The upper front of our cleaning robot carries its forward sensors behind one glossy black face. Yearly need: 2,000.

From the centre line (front negative) and the floor: the face lies at y −289 at height 504 and −275 at 652, and rounds into the flanks. Below it a shell's edge rises from 483 in the middle to about 610 at the sides. Side bands join on at y −155. A rim covers everything above 682.

The frame's top plate, at 593, has M4 threads at (±75,−254) and (±182,−232). Two ultrasonic sensors, 58 x 33, sit at x ±128, height 652, with screws 24.5 above and below. A round 21 mm camera sits at height 504, with screws at x ±22. All these screw seats are 17 mm behind the face. A depth camera looks 55° downward through 66 x 15 mm at (0,−289,641), on screws at (±46,−265,647). All the sensors' screws are 3.5 mm tapping screws.

Nothing may reach ahead of y −320. Expect knocks and wet cloths.

PC-ABS takes knocks better than plain ABS and comes glossy from the mould, so it isn't painted. The part is drawn forward with a 3 mm wall, and all openings and screw bosses run that way too.

The depth camera looks steeply down from a place ahead of the face. A hood grows out of the wall round it, to y −305, with the tilted window in its underside. The wall thus stays smooth elsewhere, and the hood also shades the window. The hood's own wall is 4 mm along the draw, but because it slopes it is only about 2.4 mm thick above and 2.3 mm below, and less in its cheeks near the lip. Round the window a raised panel brings it to 3.2 mm.

The lower edge follows the shell with a 0.5 mm seam. Four tabs reach back to the top plate. Their slots open at the free end, so the visor slides on from the front and the mould needs no slides for them. The rim hides the top edge, so the gate goes there.

The part in build123d (millimetres):

```python
"""Visor."""

import math
from collections import namedtuple
from functools import cache
from build123d import *

Plan = namedtuple("Plan", "half front rear r_front r_rear")
SIDES = (1, -1)  # left, right
UP = Vector(0, 0, 1)
DOWN = Vector(0, 0, -1)
LEFT = Vector(1, 0, 0)
BACK = Vector(0, 1, 0)
FRONT = Vector(0, -1, 0)
FAR = 900  # beyond the robot, for cuts that run right through
WALL, SEAM, DRAFT = 3, 0.5, 0.6
END_R, SIDE_R = 1600, 6000  # crown of nose and back, and of the flanks
WAIST_Z = 178
SLOT_Z1 = 260
RIM_Z = 682
TOP_Z = 728
FOOT = Plan(275, -328, 288, 153, 90)  # blue shell at the waist
HEAD = Plan(256, -280, 254, 145, 92)  # blue shell, carried on to the rim
BLACK_IN = 8
BAND_TOP_Z = 686
EDGE_Z = (483, 488, 513, 546, 574, 594, 606, 611, 613, 636)  # top of the blue: nine places round the front corner, then the back
CREASE_Z = (440, 443, 462, 505, 539, 563, 577, 582, 584, 607)  # foot of its bevel
FRONT_SEAM_Y = (-173, -152)
RECESS_Y = -323
RECESS_Z = 191
CAMERA_TILT, CAMERA_WINDOW, CAMERA_EAR = 55, (66, 15), (46, 6, -24)
CAMERA_PANELS, PANEL_RISE = {False: ((60, -14), (73, 14)), True: ((68, -12), (46, 13))}, 1.6  # round the low and the high window: half width and place of its lower and upper edge
BROW = ((-305, 48, 46), (-294, 56, 49), (-284, 70, 54), (-276, 94, 61), (-268, 128, 72))  # y, half width below, half width above
BROW_LIP_Z, BROW_RISE, BROW_WALL = (652.5, 655.5), 0.77, 4
LENS_D, FRONT_LENS_Z, REAR_LENS_Z, LENS_EAR = 21, 504, 543, 22
FRONT_SONAR = (128, 652, 60, 35)
SENSOR_DEPTH = 17
SONAR_EAR = 7
BOSS_D = 7.5
PILOT_D = 2.8
TAB_W = 16
TAB_LAP = 12
M4_FREE = 4.5
FRAME_TOP = 593
VISOR_SCREWS = ((75, -254), (182, -232))


def both(points):
    """The points and their mirror images in x."""
    return [(side * p[0], *p[1:]) for p in points for side in SIDES]


def facing(at, way):
    """A plane at a point, with its normal along way and its x as near to the robot's left as it can be."""
    way = Vector(way).normalized()
    return Plane(at, x_dir=BACK if abs(way.X) > 0.999 else LEFT - way * way.X, z_dir=way)


def peg(at, way, d, length, end_d=None):
    """A cylinder from a point along way, or a cone if end_d is given."""
    if end_d is None:
        return Solid.make_cylinder(d / 2, length, facing(at, way))
    return Solid.make_cone(d / 2, end_d / 2, length, facing(at, way))


def drafted(length, angle=DRAFT):
    return length * math.tan(math.radians(angle))


def pad(at, way, width, height, radius, length, angle=DRAFT):
    """A rounded rectangle at a point, drawn out along way and growing by its draft."""
    with BuildPart(mode=Mode.PRIVATE) as part:
        for run in (0, length):
            grow = drafted(run, angle)
            with BuildSketch(facing(at, way).offset(run)):
                if 2 * radius >= height:
                    SlotOverall(width + 2 * grow, height + 2 * grow)
                else:
                    RectangleRounded(width + 2 * grow, height + 2 * grow, radius + grow)
        loft(ruled=True)
    return part.part.solid()


def screw_bosses(tips, way, skin, d=BOSS_D, pilot=PILOT_D):
    """Cored bosses from their tips along way to the wall; skin is the piece's form at half its wall."""
    reach = 45
    for tip in tips:
        boss = peg(tip, way, d, reach, d + 2 * drafted(reach)).intersect(skin).solids().sort_by_distance(tip)[0]
        depth = (peg(tip, way, 0.5, reach) & boss).volume / (math.pi * 0.25**2) - 1
        add(boss)
        add(peg(tip, way, pilot + 0.1, depth, pilot + 0.1 - 2 * drafted(depth)), mode=Mode.SUBTRACT)


def slotted_tabs(screws, z, way, skin, width=TAB_W, slot=M4_FREE, reach=45):
    """Tabs that run from their screws along way to the wall. Their slots open away from it, so they need no slide."""
    for x, y in screws:
        tip = Vector(x, y, z + WALL / 2) - way * 7
        add(pad(tip, way, width, WALL - 2 * drafted(7 + TAB_LAP), 0.5, reach).intersect(skin))
        add([peg((x, y, z - 1), UP, slot, WALL + 2), pad(tip + way * 7, -way, slot, WALL + 2, 0.2, 8, 2)], mode=Mode.SUBTRACT)


def arcs(plan):
    """Nose, front corner, flank, rear corner and back of the left half: (centre, radius, first angle, last angle)."""
    nose, flank, back = Vector(0, plan.front + END_R), Vector(plan.half - SIDE_R, 0), Vector(0, plan.rear - END_R)
    corners = []
    for end, way, r in ((nose, -1, plan.r_front), (back, 1, plan.r_rear)):
        x = plan.half - r
        for _ in range(8):
            y = end.Y + way * math.sqrt((END_R - r) ** 2 - x**2)
            x = flank.X + math.sqrt((SIDE_R - r) ** 2 - y**2)
        corners.append(Vector(x, y))
    fore, aft = corners
    turns = [-math.pi / 2, *(math.atan2(v.Y, v.X) for v in (fore - nose, fore - flank, aft - flank, aft - back)), math.pi / 2]
    circles = ((nose, END_R), (fore, plan.r_front), (flank, SIDE_R), (aft, plan.r_rear), (back, END_R))
    return [(*circle, *turns[k:k + 2]) for k, circle in enumerate(circles)]


def spot(plan, station, inset, z):
    """A point of a plan. Stations count its arcs from the middle of the nose: 0 to 5 on the left, 0 to -5 on the right."""
    k = min(int(abs(station)), 4)
    centre, r, first, last = arcs(plan)[k]
    turn = first + (last - first) * (abs(station) - k)
    return Vector(math.copysign(1, station) * (centre.X + (r - inset) * math.cos(turn)), centre.Y + (r - inset) * math.sin(turn), z)


def stations(first, last, count):
    return [s - 10 if s > 5 else s for s in (first + (last - first) * k / (count - 1) for k in range(count))]


SPANS = ((-1, 1), (1, 2), (2, 3), (3, 4), (4, 6), (-4, -3), (-3, -2), (-2, -1))


def outline(plan, inset, z):
    return Wire([Edge.make_three_point_arc(*(spot(plan, s, inset, z) for s in stations(*span, 3))) for span in SPANS])


def ruled(*wires):
    return Solid.make_loft(wires, ruled=True)


def plan_at(z):
    return Plan(*(a + (b - a) * (z - WAIST_Z) / (RIM_Z - WAIST_Z) for a, b in zip(FOOT, HEAD)))


def taper(inset, z0, z1):
    return ruled(outline(plan_at(z0), inset, z0), outline(plan_at(z1), inset, z1))


def skin_y(x, z, inset, way):
    """Where the nose (way -1) or the back (way 1) lies at x and z."""
    plan = plan_at(z)
    return (plan.rear if way > 0 else plan.front) - way * (END_R - math.sqrt((END_R - inset) ** 2 - x**2))


def seam_y(ends, z):
    return ends[0] + (ends[1] - ends[0]) * (z - WAIST_Z) / (RIM_Z - WAIST_Z)


def ring(heights, inset, lift=0):
    """Eight curves round the body, level or at the heights of EDGE_Z or CREASE_Z."""
    def point(station):
        s = abs(station)
        z = heights
        if isinstance(heights, tuple):
            run = min(max(8 * (s - 1), 0), 8) + min(max(s - 2, 0), 1)
            k = min(int(run), 8)
            z = heights[k] + (heights[k + 1] - heights[k]) * (run - k)
        return spot(plan_at(z + lift), station, inset, z + lift)
    curves = []
    for first, last in SPANS:
        step = (last - first) * 1e-4
        near = stations(first + step, last - step, 2)
        points = [point(s) for s in stations(first, last, 9)]
        ways = [(point(near[0]) - points[0]) / 8e-4, (points[-1] - point(near[1])) / 8e-4]
        ways = [Vector(w.X, w.Y, 0) if abs(s) == 1 else w for w, s in zip(ways, (first, last))]
        curves.append(Edge.make_spline(points, ways, parameters=list(range(9)), scale=False))
    return curves


def skinned(rings, hollow):
    """The solid between rings: a wall if the last joins the first again, else a block with a flat bottom and top."""
    pairs = zip(rings, [*rings[1:], rings[0]] if hollow else rings[1:])
    faces = [Face.make_surface_from_curves(a, b) for lower, upper in pairs for a, b in zip(lower, upper)]
    return Solid(Shell(faces if hollow else [*faces, Face(Wire(rings[0])), Face(Wire(rings[-1]))])).fix()


@cache
def black_form(inset):
    return taper(BLACK_IN + inset, CREASE_Z[0] - 20, TOP_Z)


@cache
def black_wall():
    return skinned([ring(EDGE_Z, BLACK_IN, SEAM), ring(BAND_TOP_Z, BLACK_IN), ring(BAND_TOP_Z, BLACK_IN + WALL), ring(EDGE_Z, BLACK_IN + WALL, SEAM)], True)


def across(profile, x0=-FAR, x1=FAR):
    """A side view of (y, z) corners, drawn across the robot."""
    return Solid.extrude(Face(Wire.make_polygon([(x0, y, z) for y, z in profile])), LEFT * (x1 - x0))


def seam(ends, gap, z0, z1):
    return [(seam_y(ends, z) + gap / 2, z) for z in (z0, z1)]


def ahead_of_seam(z0):
    return across([(-FAR, z0), *seam(FRONT_SEAM_Y, -SEAM, z0, TOP_Z), (-FAR, TOP_Z)])


def camera_plane(brow):
    """At the middle of a depth camera's window; z runs along its screws, toward the wall."""
    fall = math.tan(math.radians(90 - CAMERA_TILT))
    if brow:
        return Plane((0, BROW[0][0] + 16, BROW_LIP_Z[0] - 16 * fall), x_dir=LEFT, z_dir=FRONT)
    return Plane((0, RECESS_Y + 14 * fall, RECESS_Z + 14), x_dir=LEFT, z_dir=UP)


def camera_screws(brow):
    return [camera_plane(brow).from_local_coords(p) for p in both([CAMERA_EAR])]


def camera_window(brow):
    with BuildPart(mode=Mode.PRIVATE) as part:
        for z, grow in ((-8, 0), (3, 0.4)):
            with BuildSketch(Plane((0, 0, z)).rotated((CAMERA_TILT, 0, 0))):
                SlotOverall(CAMERA_WINDOW[0] + grow, CAMERA_WINDOW[1] + grow)
        loft(ruled=True)
    return part.part.moved(camera_plane(brow).location)


def camera_panel(brow):
    face = Plane.XY.rotated((CAMERA_TILT, 0, 0))
    corners = [*CAMERA_PANELS[brow], *((-x, y) for x, y in CAMERA_PANELS[brow][::-1])]
    with BuildPart(mode=Mode.PRIVATE) as part:
        with BuildSketch(Plane((0, 0, PANEL_RISE), face.x_dir, face.z_dir)) as panel:
            Polygon(*corners, align=None)
            fillet(panel.vertices(), 3)
        extrude(amount=PANEL_RISE + 1, dir=DOWN)
    return part.part.moved(camera_plane(brow).location)


def sonar_at(size, side, way):
    return Vector(side * size[0], skin_y(size[0], size[1], BLACK_IN if way < 0 else 0, way), size[1])


def sonar_screws(size, way):
    return [sonar_at(size, side, way) + Vector(0, -way * SENSOR_DEPTH, k * (size[3] / 2 + SONAR_EAR)) for side in SIDES for k in SIDES]


def lens_at(way):
    z = FRONT_LENS_Z if way < 0 else REAR_LENS_Z
    return Vector(0, skin_y(0, z, BLACK_IN if way < 0 else 0, way), z)


def lens_screws(way):
    return [lens_at(way) + Vector(side * LENS_EAR, -way * SENSOR_DEPTH, 0) for side in SIDES]


def sensor_seats(size, way, skin):
    """Openings and bosses for two ultrasonic sensors and a round camera."""
    out = BACK * way
    add([pad(sonar_at(size, side, way) - out * 13, out, size[2], size[3], size[3] / 2, 24) for side in SIDES], mode=Mode.SUBTRACT)
    add(peg(lens_at(way) - out * 6, out, LENS_D + 1, 12, LENS_D + 1.4), mode=Mode.SUBTRACT)
    screw_bosses([*sonar_screws(size, way), *lens_screws(way)], out, skin)


@cache
def brow(back):
    """The hood over the upper depth camera, moved back by so much."""
    sections = []
    for y, below, above in BROW:
        run = y - BROW[0][0]
        z0, z1 = BROW_LIP_Z[0] - run * math.tan(math.radians(90 - CAMERA_TILT)), BROW_LIP_Z[1] + run * BROW_RISE
        wing = [(above - 8, z1), (above + 4, z1), (above + (below - above) / 4, z0 + (z1 - z0) / 3), (below, z0)]
        left, right = ([Vector(side * x, y + back, z) for x, z in wing] for side in SIDES)
        sections.append(Wire([Edge.make_bezier(*left), Edge.make_line(left[3], right[3]), Edge.make_bezier(*right[::-1]), Edge.make_line(right[0], left[0])]))
    return Solid.make_loft(sections)


@cache
def visor_form(inset):
    return black_form(inset).fuse(brow(BROW_WALL * inset / WALL))


with BuildPart() as part:
    add(black_wall())
    add(ahead_of_seam(SLOT_Z1), mode=Mode.INTERSECT)
    add([brow(0).cut(black_form(WALL / 2)), camera_panel(True)])
    add([brow(BROW_WALL), camera_window(True)], mode=Mode.SUBTRACT)
    sensor_seats(FRONT_SONAR, -1, black_form(WALL / 2))
    screw_bosses(camera_screws(True), FRONT, visor_form(WALL / 2))
    slotted_tabs(both(VISOR_SCREWS), FRAME_TOP, FRONT, black_form(WALL / 2), width=14, reach=60)

result = part.part
```
